A mower's thermoformed tub hangs under its welded steel frame on nine M5 screws that come up through the tub's floor. At four of these places there is no frame above the screw, and a small piece has to bring it there. Two places lie 63 mm out from the side of a box-tube rail; the other two lie 15 mm in from the inner face of an upright plate. In both cases the piece rests on the tub's floor.

Tub and shell weigh about 15 kg, and with jolts of five times that, each screw pulls down with some 80 N. Once the mower is closed, nobody can reach the screw's upper end. One shape for all four places would save sorting, at 3,200 a year.

One flat bar serves both places if it can be welded by its end or by its long edge. It is laser-cut from 6.35 mm S235, 78 × 30 mm, with its hole 15 mm from one end and from both sides. Beside the rail it stands out endwise, with the screw 63 mm away. Along the upright plate it lies lengthwise, and the screw falls 15 mm from the weld.

Since no one can hold a nut, the hole is tapped M5. The plate's thickness gives 6.35 mm of thread, more than one diameter.

The endwise place is the harder one: 80 N × 63 mm = 5 N m on a section modulus of 30 × 6.35² / 6 = 202 mm³, or 25 MPa. Corners of 2 mm take off the points.

CAD program (CadQuery, mm):

```python
"""Floor tab."""

import cadquery as cq

THICK = 6.35
TAB_L = 78
TAB_W = 30

result = (
    cq.Workplane("XY")
    .center(TAB_L / 2 - TAB_W / 2, 0)
    .rect(TAB_L, TAB_W)
    .extrude(THICK)
    .edges("|Z")
    .fillet(2)
    .faces(">Z")
    .workplane(origin=(0, 0, THICK))
    .hole(5)
)
```
